- Corner post in the frame of a wheeled helium compressor cabinet. It stands at the rear right and, turned half round, at the front left.
- Datum: the post's outer corner on the 3 mm steel deck, at the deck's side edge, 27.5 from the cabinet's rear face or 12.5 from its front. The deck is flat from 6 inward.
- End face: two cross rails lie on it at the rear, 287.5 to 316.5 and 570 to 599 up. Their flanges begin 18.5 in from the corner. Each has an M5 press nut beside the post, 8.7 across and 2 high, 21.5 in, at 306.5 and 580 up. At the front a tie plate takes M4 screws 10.5 in, 463 and 586 up.
- Side face: a panel takes one M5 screw, 35.5 from the end face and 329.5 up. From 570.5 up, a 2 mm strip lies inside this panel. The front post also meets a fore-and-aft rail, 355 to 383 up.
- Load: a 1 g bump brings 105 N fore and aft, 558 up. Sideways, the skin supports the tie plate.
- Dry indoor air; 2,400 a year.

The post has to join deck, rails, tie plate and side panel at one corner, so it is an angle with a foot, laser cut and folded from 2 mm mild steel. It is welded to the deck and zinc plated with the frame.

The wide leg, 47.5, lies fore and aft, because the bump bends the post that way. The foot can't hold this alone. Over its bend, 39.5 wide, the leg would bear 105 × 558 / (2 × 39.5² / 6) = 113 MPa, but this pull has to reach the flat deck, 5 further in, and bends the 2 mm foot: 113 × 2 × 5 / 2 / (2² / 6) = 848 MPa, far over the steel's 235. So the side panel has to hold the post by its M5 screw, with 105 × 558 / 329.5 = 178 N, which is little for that screw. The wide leg then bends most at the screw, 228.5 under the load: 105 × 228.5 / (2 × 47.5² / 6) = 32 MPa, or about 40 with the hole. The narrow leg bears more where it stands free above the wide one: when the bump pulls the tie plate forward, the upper M4 screw takes 105 × 95 / 123 = 81 N, 18 over the shoulder, on a strip 12.5 wide: 81 × 18 / (12.5 × 2² / 6) = 175 MPa, still under 235. The cabinet must not be wheeled with its side panels off.

The narrow leg is 16.5, which leaves 2 to the rails' flanges and 0.65 to their press nuts. It runs up to 598 to reach the upper rail and the upper M4 screw. The wide leg stops at 568, or it would run into the strip that starts at 570.5.

The foot reaches 25 inward, so 19 of it lies on flat deck for welding. The holes take press nuts; at the rear, the M4 ones stay empty.

CAD program (OpenSCAD, mm):

```openscad
// Right post.

$fn = 96;

CLINCH_4_HOLE = 5.4;
CLINCH_5_HOLE = 6.4;
SKIRT_Z = 56.5;
SHEET = 1.5;
RECESS_DEPTH = 24;
SCREW_MID = 355;
SIDE_SCREW_Y = 63;
BASE_T = 3;
BASE_UNDER = 79;
DECK = BASE_UNDER + BASE_T;
FRAME_T = 2;
RAIL_Y = RECESS_DEPTH + SHEET;

POST_REAR = RAIL_Y + FRAME_T;
POST_WIDE = 47.5;
POST_NARROW = 16.5;
POST_SHOULDER = 568;
POST_HIGH = 598;
POST_FOOT = 25;
POST_HOLES = [463, 586];
POST_HOLE_IN = 10.5;

knee = 2 * FRAME_T;  // outer radius of the bends
eps = 0.01;

// Section of a sheet bent by 90 degrees, its outer faces on the axes.
module fold(leg, web) {
    intersection() {
        translate([knee, knee])
            difference() {
                circle(knee);
                circle(knee - FRAME_T);
            }
        square(knee);
    }
    translate([knee, 0]) square([leg - knee, FRAME_T]);
    translate([0, knee]) square([FRAME_T, web - knee]);
}

// Stands at the rear left and the front right. Origin at the foot of its outer corner.
module left_post() {
    difference() {
        union() {
            translate([0, knee, knee])
                cube([FRAME_T, POST_WIDE - knee, POST_SHOULDER - knee]);

            // Narrow flange, which rises past the shoulder
            translate([0, 0, 2 * knee])
                linear_extrude(POST_SHOULDER - 2 * knee)
                    fold(POST_NARROW, POST_WIDE);
            translate([knee, 0, 2 * knee])
                cube([POST_NARROW - knee, FRAME_T, POST_HIGH - 2 * knee]);

            // Foot
            translate([0, POST_WIDE, 0])
                rotate([90, 0, 0])
                    linear_extrude(POST_WIDE - 2 * knee)
                        fold(POST_FOOT, POST_SHOULDER);
        }

        translate([-eps, SIDE_SCREW_Y - POST_REAR, SKIRT_Z + SCREW_MID - DECK])
            rotate([0, 90, 0])
                cylinder(d = CLINCH_5_HOLE, h = FRAME_T + 2 * eps);

        for (z = POST_HOLES)
            translate([POST_HOLE_IN, -eps, z])
                rotate([-90, 0, 0])
                    cylinder(d = CLINCH_4_HOLE, h = FRAME_T + 2 * eps);
    }
}

mirror([1, 0, 0]) left_post();
```
